A conveyor's drive roller is a steel tube whose end is bored 78 mm, 15 mm deep, and it needs a shaft end there. Counting outward from the tube's end, a ball bearing of 20 x 42 x 12 mm begins at 45 mm, and a gearmotor's hollow shaft, with an 18 mm bore and a slot for a 6 mm key, runs from 58 to 136.5 mm and must be held on. The motor gives 24 N m at most, and the belt pulls this end sideways with about 750 N. The roller turns at 47 rpm all day. One a robot, 40 a year.

The stub is joined to the roller for life by welding, so it is S235, which welds cleanly to the tube. It is one piece: a 15 mm disc that fills the bore, and a stepped shaft.

Each step is a stop. A 26 mm shoulder ends at 45 mm and locates the bearing, whose seat is ground to 20.01 mm for a light press fit. At 58 mm the shaft drops to 17.98 mm, and the gearmotor's hub rests against that step. The shaft ends at 136 mm, 0.5 mm inside the hub, so a washer on an M8 screw holds the hub against the step. The step's face is only 0.5 mm wide, so that screw is tightened lightly and set with threadlocker.

Under the keyway about 14.5 mm of solid shaft remains, and 24 N m gives 40 MPa of shear. At the disc, 750 N x 51 mm bends the 26 mm part with 22 MPa.

Disc and journals are turned in one chucking, the disc to size and the journals 2 mm too thick, which is 1 mm a side. The disc's 0.06 mm of play in the bore lets the shaft's end lean by 0.6 mm, and the weld can pull it further askew, so the journals are turned to size and the bearing seat is ground only once the stub is welded in, with the roller set to run true on its outside.

The part in build123d (millimetres):

```python
"""Drive stub."""

import itertools
from functools import cache
from build123d import *

Z = Vector(0, 0, 1)
ADD, CUT = Mode.ADD, Mode.SUBTRACT
STAND = (Align.CENTER, Align.CENTER, Align.MIN)


def pm(half, middle=0):
    return middle - half, middle + half


def grid(*axes):
    """Every point with these x, y and z; each is a number or a list of numbers."""
    return [Vector(*p) for p in itertools.product(*(a if isinstance(a, (list, tuple)) else [a] for a in axes))]


LEAD = 0.5
tool_x = 2040
bearing_d = 20
bearing_w = 12
tight_journal = bearing_d + 0.01
shaft_thread = (8, 22)
bar = 40
belt_rail_xs = pm(440, tool_x)
inner_w = belt_rail_xs[1] - belt_rail_xs[0] - bar
roller_l = 830
stub_disc, stub_reach = 15, (inner_w - roller_l) / 2 + bar
stub_seat = 78
drive_journal, drive_key = (18, 78), (6, 6, 40)


def facing(spots, way):
    return [Location(Plane(Vector(s), z_dir=way)) for s in spots]


def boss(d, long, spots, along=Z, mode=ADD):
    with Locations(*facing(spots, along)):
        Cylinder(d / 2, long, align=STAND, mode=mode)


def drill(d, deep, spots, along=-Z):
    boss(d, deep, spots, along, CUT)


def slab(w, h, r, zs, spots=((0, 0),), plane=Plane.XY, mode=ADD):
    """Rectangles with round corners, between two heights over the plane."""
    with BuildSketch(plane.offset(min(zs))) as outline:
        with Locations(*[tuple(s)[:2] for s in spots]):
            if r < min(w, h) / 2:
                RectangleRounded(w, h, r)
            else:
                SlotOverall(max(w, h), min(w, h), rotation=0 if w >= h else 90)
    extrude(outline.sketch, max(zs) - min(zs), dir=plane.z_dir, mode=mode)


def turned(profile, mode=ADD):
    """Revolves (radius, z) corners about Z."""
    with BuildSketch(Plane.XZ) as half:
        with BuildLine():
            Polyline(*profile, close=True)
        make_face()
    revolve(half.sketch, Axis.Z, mode=mode)


@cache
def parallel_key(wide, high, long):  # DIN 6885 A, lying along Z with its underside on x = 0
    with BuildPart() as key:
        slab(wide, long, wide, (0, high), plane=Plane.YZ)
    return key.part


def stub_outside(driven):
    disc, end = stub_seat / 2 - 0.03, stub_reach + bearing_w + 1
    tip = [(drive_journal[0] / 2 - 1, end + drive_journal[1]), (drive_journal[0] / 2 - 0.01, end + drive_journal[1] - 1), (drive_journal[0] / 2 - 0.01, end)] if driven else []
    return tip + [(bearing_d / 2 - LEAD, end), (tight_journal / 2, end - LEAD), (tight_journal / 2, stub_reach), (13, stub_reach), (13, 0), (disc, 0), (disc, 0.3 - stub_disc), (disc - 0.3, -stub_disc)]


def roller_stub(driven):
    outside = stub_outside(driven)
    with BuildPart() as stub:
        turned([(0, outside[0][1]), *outside, (0, -stub_disc)])
    return stub.part


drive_key_place = Pos(drive_journal[0] / 2 - 3.5, 0, stub_reach + bearing_w + 7 + drive_key[2] / 2)

with BuildPart() as stub:
    add(roller_stub(True))
    with Locations(drive_key_place):
        add(parallel_key(*drive_key), mode=CUT)
    drill(*shaft_thread, grid(0, 0, stub_outside(True)[0][1]))

result = stub.part
```
